Design the cap for a spray tank's filling neck. It is opened many times a day, with wet gloves. Heights are from the neck's mouth, upward positive. The mouth is 88 mm outside and about 82 inside. A blown trapezoidal thread, 96 mm over its crests, 92 at the root, 4 mm pitch and two turns, lies from -16 to -8. At -18.6 the neck starts to widen to 102 mm.

A flat rubber ring, 95 x 80 x 2 mm, seals on the mouth, squeezed by 0.4 mm. It has to stay in the cap when that is off. In the middle goes a snap-in vent for a 12 mm hole in a 2.5 mm panel; under its head turns the eye of a 13 mm wide tether, which lies flat on the cap. The tether's other end is a band round the neck, 108 mm outside, with its top at -18.9. Crop chemicals and sun. 6,000 a year.

Wet gloves need a large grip, so a skirt of 116 mm with twelve finger scallops hangs round the threaded barrel. Separating the two keeps the moulded walls at 1.7 to 4.8 mm, where one solid rim would be 11 mm thick and sink, and keeps the scallops away from the thread. The scallops are only 0.7 to 1.1 mm deep and 8 to 10 mm wide, too small for a gloved finger to bear in. They cannot go deeper without thinning the skirt, so a rib runs down the skirt between each two scallops, and the cap measures 120 mm over the ribs. Each is 2 mm high and 1.6 mm wide at the skirt's foot, and 2.5 mm high and 1.3 mm wide at its top, so that it draws from the mould with the skirt. At 0.6 of the skirt's 2.7 mm wall, the ribs are thin enough not to leave sink marks inside it. Their long edges are rounded to spare the gloves.

The cap is PP, which stands the chemicals and gives the vent its 2.5 mm panel. Sun makes plain PP brittle, so it has to be a black, UV-stabilised grade. It is moulded with a plain bore, and the thread is cut afterwards, so the mould needs no unscrewing core. The bore is 92.9 mm and the groove 96.6 mm, which leaves 0.3 mm on the radius over the blown crests.

The barrel ends 0.7 mm above the point where the neck widens, so the cap can seat only on its ring. Under the roof a groove 2.2 mm wide is turned. The 95 mm ring snaps in behind the smaller bore and stays there when the cap is off.

The model, in CadQuery:

```python
"""Filler cap. Z = 0 is its top; the neck's mouth lies at Z = -4.1."""

import math
import cadquery as cq

THREAD_ANGLE = 30
CAP_R = 58
CAP_SKIRT = 20
CAP_WALL = 2.5
CAP_SCALLOPS = 12
CAP_RIB = (2, 1.6)  # height and width at the skirt's foot
CAP_FIELDS = (17, 46)
NECK_PITCH, NECK_RIB_H, NECK_RIB_W, NECK_PLAY, CAP_GROOVE_W, CAP_RELIEF_W, CAP_CHAMFER = 4, 2, 1.2, 0.3, 1.6, 4, 2.5  # blown trapezoidal threads
CAP_THREAD_D, CAP_THREAD, CAP_BARREL_WALL = 96, (-20, 2), 2.6  # 96 x 4: where it starts, and its turns
CAP_BARREL_L = 22  # ends short of the neck's shoulder and the tether, so that the cap seats on its gasket alone
GASKET_GROOVE_Z, GASKET_GROOVE_W = -CAP_WALL - 0.2, 2.2  # under the cap's roof: the gasket snaps in behind the crest of the bore
TETHER_W = 13
VENT_D = 12


def tan(angle):
    return math.tan(math.radians(angle))


def helical(tip_r, tip_w, root_r, start, turns, lead):
    """A trapezoidal thread or groove about Z that begins on +X."""
    root_w = tip_w + 2 * (tip_r - root_r) * tan(THREAD_ANGLE / 2)
    helix = cq.Wire.makeHelix(lead, lead * turns, tip_r, cq.Vector(0, 0, start))
    return (
        cq.Workplane("XZ")
        .polyline([(root_r, start - root_w / 2), (tip_r, start - tip_w / 2), (tip_r, start + tip_w / 2), (root_r, start + root_w / 2)])
        .close()
        .sweep(cq.Workplane(obj=helix), isFrenet=True)
    )


def filler_cap_blank(barrel, bore):
    """Z = 0 is its top; the skirt hangs free round the threaded barrel."""
    body = (
        cq.Workplane("XZ")
        .polyline([(VENT_D / 2, 0), (CAP_R - 3, 0), (CAP_R - 0.7, -2.5), (CAP_R, -CAP_SKIRT), (CAP_R - CAP_WALL - 0.2, -CAP_SKIRT),
                   (CAP_R - CAP_WALL - 0.9, -CAP_WALL), (barrel + 0.5, -CAP_WALL),
                   (barrel, -CAP_BARREL_L), (bore + NECK_RIB_H, -CAP_BARREL_L), (bore + 0.15, NECK_RIB_H - CAP_BARREL_L),
                   (bore - 0.15, -CAP_WALL), (VENT_D / 2, -CAP_WALL)])
        .close()
        .revolve(360, (0, 0, 0), (0, 1, 0))
    )

    # finger scallops
    scallop = cq.Solid.makeCone(15.1, 16.3, CAP_SKIRT, cq.Vector(0, 0, -CAP_SKIRT))
    scallops = (
        cq.Workplane("XY")
        .polarArray(CAP_R + 14.4, 180 / CAP_SCALLOPS, 360, CAP_SCALLOPS)
        .eachpoint(lambda loc: scallop.moved(loc))
    )

    # ribs between the scallops, for a gloved finger to bear on
    rib = (
        cq.Workplane("XY", origin=(0, 0, -CAP_SKIRT))
        .placeSketch(cq.Sketch().rect(2 * CAP_RIB[0], CAP_RIB[1]).vertices().fillet(0.5))  # its inner half lies in the skirt's wall
        .extrude(CAP_SKIRT - 3, taper=0.5)
        .val()
    )
    ribs = (
        cq.Workplane("XY")
        .polarArray(CAP_R, 0, 360, CAP_SCALLOPS)
        .eachpoint(lambda loc: rib.moved(loc))
    )

    spokes = cq.Workplane("XY").polarArray(30, 0, 360, 3).box(60, TETHER_W + 2, 4)
    fields = (
        cq.Workplane("XY")
        .circle(CAP_FIELDS[1])
        .circle(CAP_FIELDS[0])
        .extrude(-0.8)
        .cut(spokes)
        .edges("|Z")
        .fillet(4)
    )
    return body.cut(scallops).union(ribs).cut(fields)


bore = CAP_THREAD_D / 2 - NECK_RIB_H + 1.5 * NECK_PLAY
relief_r = CAP_THREAD_D / 2 + NECK_PLAY + 0.1

# Where the groove starts on +X, and the middle of its relief. The gasket keeps one flank in touch.
first = CAP_THREAD[0] + (CAP_GROOVE_W - NECK_RIB_W) / 2 + NECK_PLAY * tan(THREAD_ANGLE / 2)
relief = CAP_THREAD[0] + NECK_PITCH * CAP_THREAD[1] + 3
run_out = relief - CAP_RELIEF_W / 2

cap = filler_cap_blank(CAP_THREAD_D / 2 + CAP_BARREL_WALL, bore)
cap = cap.cut(cq.Workplane("XY", origin=(0, 0, run_out)).circle(relief_r).extrude(CAP_RELIEF_W))

groove = helical(CAP_THREAD_D / 2 + NECK_PLAY, CAP_GROOVE_W, bore - 0.5, first, 1, NECK_PITCH)
beyond = cq.Workplane("XY", origin=(0, 0, relief)).box(200, 200, 100, centered=(True, True, False))
for k in range(-1, 3):
    cap = cap.cut(groove.translate((0, 0, k * NECK_PITCH)).cut(beyond))

# leaves no feather edge where the thread ends
cap = cap.cut(cq.Solid.makeCone(relief_r, relief_r - CAP_CHAMFER, CAP_CHAMFER, cq.Vector(0, 0, run_out), cq.Vector(0, 0, -1)))
cap = cap.cut(cq.Workplane("XY", origin=(0, 0, GASKET_GROOVE_Z)).circle(relief_r).extrude(-GASKET_GROOVE_W))

result = cap
```
